The suction line of a 10 litre crop-spray tank leaves through this screw cap, which is opened by hand, often with wet gloves. The tank's neck has a 42 x 3 mm outside thread from 3 to 12 mm below its rim and a 30 mm opening; a 2 mm rubber ring, 30 x 42 mm, lies on the rim and is squeezed to 1.7. An M10 x 1 hose union passes through the middle with 13 mm of thread, for a 1.5 mm sealing washer above and a 5 mm nut below. The cap sees farm chemicals and slight suction, and 60 are made a year.

Sixty a year doesn't pay for a mould, so the cap is turned and threaded from polypropylene rod, which resists farm chemicals.

The top is 6 mm thick because the union sets it: 6 mm of cap, a squeezed washer and a 5 mm nut use about 12 of its 13 mm of thread. The hole is 10.2 mm.

The skirt reaches 17 mm down from the inner face. Its first 5 mm is a relief, 42.5 mm across, which gives the threading tool room to run out and the rubber ring room to lie flat. The thread below it covers all but the top 0.3 mm of the neck's turns.

For grip, the 52 mm outside has 20 flutes 1 mm deep, milled with a 1/4 inch cutter. They stop 6 mm above the lower edge, so the open end of the skirt keeps a full ring.

The part in CadQuery (millimetres):

```python
"""Pickup cap. z = 0 is its inner face."""

import cadquery as cq

INCH = 25.4
NECK_D = 42
CAP_D = 52
CAP_H = 23
CAP_TOP = 6
CAP_FLUTES = 20
FLUTE_D = INCH / 4
FLUTE_DEPTH = 1
CAP_RELIEF = 5
CAP_RIM, CAP_CHAMFER, FLUTE_R = 6, 1.5, CAP_D / 2 + FLUTE_D / 2 - FLUTE_DEPTH
CAP_UNDERCUT = 0.5
UNION_HOLE = 10.2


def turned(*profile):
    """A solid of revolution about z from (diameter, z) corners."""
    return (
        cq.Workplane("XZ")
        .polyline([(d / 2, z) for d, z in profile])
        .close()
        .revolve(360, (0, 0, 0), (0, 1, 0))
    )


low = CAP_TOP - CAP_H
piece = turned((UNION_HOLE, CAP_TOP), (CAP_D - 2 * CAP_CHAMFER, CAP_TOP), (CAP_D, CAP_TOP - CAP_CHAMFER), (CAP_D, low + 1), (CAP_D - 2, low), (NECK_D + 1, low), (NECK_D, low + 0.5),
               (NECK_D, -CAP_RELIEF), (NECK_D + CAP_UNDERCUT, -CAP_RELIEF), (NECK_D + CAP_UNDERCUT, 0), (UNION_HOLE, 0))
flutes = (
    cq.Workplane("XY")
    .workplane(offset=CAP_TOP)
    .polarArray(FLUTE_R, 0, 360, CAP_FLUTES)
    .circle(FLUTE_D / 2)
    .extrude(CAP_RIM - CAP_H)
)

result = piece.cut(flutes)
```
